- The lid over two AA cells on the left flank of a toy forearm cuff. A parent opens it with a screwdriver; a child must not, and no screw may come away from it.
- Datum: the middle of the cell bay, on the flank's surface. x forward, z up, "out" away from the flank.
- Cells lie along x, with axes at z ±7.7. The largest reach out 15.7, and only this lid keeps them in.
- The base offers M3 threads at x ±42, z −8, in posts that end at out 7.2.
- The base's hinge neck leaves at the front, 28 mm high about z −1.5 and 14.5 mm deep.
- Load: the weight of the cells, and a child's hands. Indoor use.
- Yearly need: 40,000.

Retention of the screws shapes this part. Each sits in a well 6.2 mm wide, whose floor is 1.6 mm thick and tapped M3. The screw's thread is run right through the floor. Its thinner neck then turns freely there, and when undone the screw hangs in the cover. A jig taps the two holes after moulding. They are moulded 2.5 mm wide: at 3 mm, as wide as the thread itself, they would leave the tap nothing to cut, and the screws would fall out.

The wells stand on posts that reach down to the base's own posts at out 7.2, so tightening presses post on post and doesn't bend the lid.

I mould it in ABS with 1.6 mm walls, drawn straight outward. The middle panel is 1.4 mm thick and sunk, so its inner face lies at out 15.9. That is 0.2 mm above the largest cell, which keeps the cells in their bay without pressing on them. A cut in the front edge lets the hinge neck out. The ribbed hoses and hexagons outside are decoration, and the hexagons surround the screw wells.

The model, in build123d:

```python
"""Left pod cover. In the result x runs backward, y up and z out, and the brief's datum lies at (243, 64, 46)."""

import math
from build123d import *

THIN = 1.6
SLIM = math.tan(math.radians(0.6))
CLEAR_R = 1.6
WELL_R = 3.1
FLANK = 46
POD_X = -243
POD_FACE = 65
PANEL = 63.3
POD = [(-297, 43, 4), (-186.5, 43, 4), (-186, 66, 20), (-198, 88, 14), (-287, 88, 12), (-297, 68, 20)]
POD_BLISTER = [(-274, 84), (-208, 84), (-211, 90, 5), (-228, 96.5, 40), (-256, 96.5, 40), (-271, 90.5, 5)]
POD_SCREWS = [(POD_X + x, 56) for x in (-42, 42)]
POD_POST = 53.2
POD_WELL = 59.1
CAPTIVE_D = 3
WRIST = (-145.5, 62.5)


def join(*solids):
    add(list(solids))


def cut(*solids):
    add(list(solids), mode=Mode.SUBTRACT)


def rect(x0, x1, y0, y1, r=0):
    return [(x0, y0, r), (x1, y0, r), (x1, y1, r), (x0, y1, r)]


def polar(r, degrees, at=(0, 0)):
    return at[0] + r * math.cos(math.radians(degrees)), at[1] + r * math.sin(math.radians(degrees))


def strip(a, b, width, r=0):
    """The outline of a rib from a to b."""
    aim = math.degrees(math.atan2(b[1] - a[1], b[0] - a[0]))
    return [(*polar(width / 2, aim + turn, end), r) for end, turn in ((a, -90), (b, -90), (b, 90), (a, 90))]


def hexagon(at, r):
    return [(*polar(r, 60 * k, at), 1) for k in range(6)]


def corners(outline, z, inset, insets):
    """Start, end, centre and turn of each corner, moved inward by inset. A radius that any of the insets uses up is left sharp."""
    if sum(a[0] * b[1] - a[1] * b[0] for a, b in zip(outline, outline[1:] + outline[:1])) < 0:
        outline = outline[::-1]
    points, found = [Vector(p[0], p[1], z) for p in outline], []
    for k, point in enumerate(points):
        u, v = (point - points[k - 1]).normalized(), (points[(k + 1) % len(points)] - point).normalized()
        n, m = Vector(-u.Y, u.X), Vector(-v.Y, v.X)
        turn, r = math.atan2(u.cross(v).Z, u.dot(v)), (*outline[k], 0)[2]
        side, tip = math.copysign(1, turn), point + (n + m) * (inset / (1 + n.dot(m)))
        r = r - side * inset if r and all(r - side * d > 0.15 for d in insets) else 0
        run = r * math.tan(abs(turn) / 2)
        found.append((tip - u * run, tip + v * run, tip - u * run + n * (side * r), math.degrees(turn) if r else 0, v))
    for (_, end, _, _, v), (start, *_) in zip(found, found[1:] + found[:1]):
        assert (start - end).dot(v) > 1e-4, f"the side after {end} is used up"
    return [c[:4] for c in found]


def stack(outline, *levels):
    """An outline extruded through levels (z, inset): draft and chamfers in one feature, with true planes and cones."""
    rings, faces = [corners(outline, z, d, [d for _, d in levels]) for z, d in levels], []
    for low, high in zip(rings, rings[1:]):
        for k, (start, end, centre, turn) in enumerate(low):
            if turn:
                faces.append(Face.revolve(Edge.make_line(start, high[k][0]), abs(turn), Axis(centre, (0, 0, turn))))
            faces.append(Face(Wire.make_polygon([low[k - 1][1], start, high[k][0], high[k - 1][1]])))
    for ring in (rings[0], rings[-1]):
        edges = []
        for k, (start, end, centre, turn) in enumerate(ring):
            edges.append(Edge.make_line(ring[k - 1][1], start))
            if turn:
                edges.append(Edge.make_three_point_arc(start, centre + (start - centre).rotate(Axis.Z, turn / 2), end))
        faces.append(Face(Wire(edges)))
    return Solid(Shell(faces))


def room(outline, levels, wall):
    """The hollow of a stack, open at its first level."""
    up = math.copysign(1, levels[-1][0] - levels[0][0])
    normals = [Vector(abs(b[0] - a[0]), a[1] - b[1]).normalized() for a, b in zip(levels, levels[1:])] + [Vector(0, -1)]
    moves = [(n + m) * (wall / (1 + n.dot(m))) for n, m in zip(normals, normals[1:])]
    inner = [(z + up * move.Y, d + move.X) for (z, d), move in zip(levels[1:], moves)]
    lean = normals[0].Y / normals[0].X
    return stack(outline, (levels[0][0] - up, levels[0][1] + wall / normals[0].X + lean), *inner)


def block(outline, root, tip, edge=0, draft=SLIM, inset=0):
    """A pad or pocket that has its size at z = root and narrows toward z = tip, where its edge may be chamfered."""
    up, taper = math.copysign(1, tip - root), inset + (abs(tip - root) - edge) * draft
    return stack(outline, (root, inset), *([(tip - up * edge, taper)] if edge else []), (tip, taper + edge))


def blend(solid, r, foot=None):
    """The solid with its sharp edges rounded, but for those at z = foot."""
    solid, sides = solid.solid(), {}
    for face in solid.faces():
        for edge in face.edges():
            sides.setdefault(edge, []).append(face.normal_at(edge @ 0.5))
    sharp = [edge for edge, normals in sides.items() if normals[0].dot(normals[-1]) < 0.97]
    return solid.fillet(r, [edge for edge in sharp if foot is None or any(abs((edge @ u).Z - foot) > 0.01 for u in (0, 0.5, 1))])


def turned(profile, at=(0, 0), start=0, angle=360):
    """A profile (r, z) revolved about the upright through at."""
    with BuildPart(mode=Mode.PRIVATE) as feature:
        with BuildSketch(Plane((*at, 0), x_dir=(*polar(1, start), 0), z_dir=(*polar(1, start - 90), 0))):
            Polygon(*profile, align=None)
        revolve(axis=Axis((*at, 0), (0, 0, 1)), revolution_arc=angle)
    return feature.solid()


def post(at, r, root, tip, edge=0):
    """A drafted boss, or the hole of a core pin, with radius r at its tip."""
    up = math.copysign(1, tip - root)
    return turned([(0, root), (r + abs(tip - root) * SLIM, root), *([(r, tip - up * edge)] if edge else []), (r - edge, tip), (0, tip)], at)


def pin(at, r, root, tip, edge=0):
    """A straight pin or hole, with a lead-in at its tip."""
    up = math.copysign(1, tip - root)
    return turned([(0, root), (r, root), *([(r, tip - up * edge)] if edge else []), (r - edge, tip), (0, tip)], at)


def make_right_pod_cover(tapped=CAPTIVE_D):
    levels, blister = [(FLANK, 0), (61, 0.3), (POD_FACE, 3.6)], [(FLANK, 0), (52, 0.15), (55, 2)]
    panel = rect(POD_X - 31.5, POD_X + 31.5, 48, 81, 13)
    with BuildPart() as cover:
        join(blend(stack(POD, *levels), 2.5, foot=FLANK), blend(stack(POD_BLISTER, *blister), 1.6, foot=FLANK))
        cut(room(POD, levels, THIN), block(POD_BLISTER, FLANK - 1, 51.4, inset=THIN))
        join(stack(panel, (POD_FACE - 1, -1.2), (PANEL - 1.4, 0.8)))
        cut(stack(panel, (POD_FACE, 0), (PANEL, 1.6)), block([(-265, 88.8, 1), (-222, 88.8, 1), (-230, 94, 4), (-256, 94, 4)], 55, 53))
        join(*(turned([(0, 52.5), (2.5, 52.5), (2.3, 54.6), (1.3, 55.8), (0, 56.1)], (POD_X + x, 91.4)) for x in (-9, 0, 9)))
        for side in (-1, 1):  # ribbed hoses
            spots = [polar(19, 66 - 7.4 * k, (20.5, 63)) for k in range(8)]
            bed = [(POD_X + side * (x + 0.2), y - 0.8) for x, y in (polar(19, aim, (20.5, 63)) for aim in (10, 23, 36, 49, 62))]
            join(block([*bed, *((x + side * 5, y + 1.7) for x, y in bed[::-1])], POD_FACE - 0.5, POD_FACE + 0.5, 0.3))
            join(*(block(strip((POD_X + side * (x - 0.2), y - 1), (POD_X + side * (x + 5.6), y + 1), 1.5), POD_FACE - 0.5, POD_FACE + 1.2, 0.4) for x, y in spots[1:]))
        join(*(block(hexagon(at, 5.8), POD_FACE - 0.5, POD_FACE + 2.4, 0.6) for at in POD_SCREWS), *(post(at, WELL_R + 1.3, POD_FACE - 0.5, POD_WELL - THIN) for at in POD_SCREWS),
             *(post(at, 3.1, POD_WELL - 1, POD_POST) for at in POD_SCREWS))
        # the floor of each well is tapped M3: a screw's thread is run through it, and undone it hangs there by its neck
        cut(*(post(at, WELL_R, 70, POD_WELL) for at in POD_SCREWS), *(pin(at, tapped / 2, 50, 62) for at in POD_SCREWS), *(post(at, CLEAR_R + 0.2, 50, POD_WELL - THIN) for at in POD_SCREWS),
            block(rect(-194.3, -180, WRIST[1] - 14.3, WRIST[1] + 14.3, 4), FLANK - 1, 60.7))
    return cover.part


tapped = 2.5  # as moulded, for the M3 tap to cut
part = make_right_pod_cover(tapped)
plane = Plane.YZ

with BuildPart() as other:
    join(part.solid().mirror(plane))

result = other.part
```
